A powered arm prosthesis carries its battery in a box on the upper arm, open towards the inside. This part keeps the pack in the box and must come off for a battery change.

Datum: midway between two boss faces; x towards the elbow, z away from the pack.
- Bosses: 7 mm in diameter, at y = ±21.5, with 1.8 mm pilot holes for 2.2 mm tapping screws.
- Pack: 90 g, 52 by 34 by 25 mm, with its edges rounded to 3.5 mm. Its near face lies at z = -3.5, from x = -32 to 20 and y = -17 to 17.
- The box stops the pack at x = -32.5; nothing stops it at x = 20.
- The pack must be pressed without a hard point on its face, and take up its own size scatter.
- Load: the pack's weight, 0.9 N, in any attitude.
- Dry, inside the shell; 40 a year.

The pack needs pressing into its box and a stop at its free end; one piece can do both. I print it in nylon, since a bridge with a hooked arm needs no tooling that way.

The bridge is 12 mm wide, 49 mm long and 3 mm thick, with 2.6 mm holes over the two bosses. Its flat underside leaves 3.5 mm to the pack, which a 5 mm foam block fills when squeezed. The foam spreads the pressure and takes up scatter in the pack.

From one side of the bridge a 6 mm wide arm runs forward to the pack's end and hooks 4.5 mm over it, which is 1 mm past its rounded edge, with 0.3 mm of play. The load is under 1 N, so 3 mm is ample for the hook. With two screws out, clamp and foam come away together.

CAD program (build123d, mm):

```python
"""Battery clamp. Presses the pack into its box with a block of foam, and stops its front end. With the shell open and this off, the pack tips out of its box"""

from build123d import *

BATTERY_SIZE = (52, 34, 25)
BATTERY_X = -38
CLAMP_X, CLAMP_SPAN, CLAMP_WIDTH, CLAMP_THICK, CLAMP_FINGER = -32, 43, 12, 3, (10, 16)
FOAM_FITTED = 3.5
CUT = Mode.SUBTRACT
CLAMP_HOLES = [(0, side * CLAMP_SPAN / 2) for side in (1, -1)]

root, front, top = CLAMP_WIDTH / 2, BATTERY_X + BATTERY_SIZE[0] / 2 + 0.3 - CLAMP_X, -FOAM_FITTED - 4.5
with BuildPart() as part:
    with BuildSketch():
        RectangleRounded(CLAMP_WIDTH, CLAMP_SPAN + 6, 2.5)
        with Locations(CLAMP_HOLES):
            Circle(1.3, mode=CUT)
    extrude(amount=CLAMP_THICK)
    with BuildSketch(Plane.XZ.offset(-CLAMP_FINGER[0])):
        Polygon((0, 0), (root, 0), (front, 0.5 - FOAM_FITTED), (front, top), (front + CLAMP_THICK, top), (front + CLAMP_THICK, 3.5 - FOAM_FITTED), (root + 1, CLAMP_THICK), (0, CLAMP_THICK), align=None)
    extrude(amount=CLAMP_FINGER[1] - CLAMP_FINGER[0], dir=(0, 1, 0))

result = part.part
```
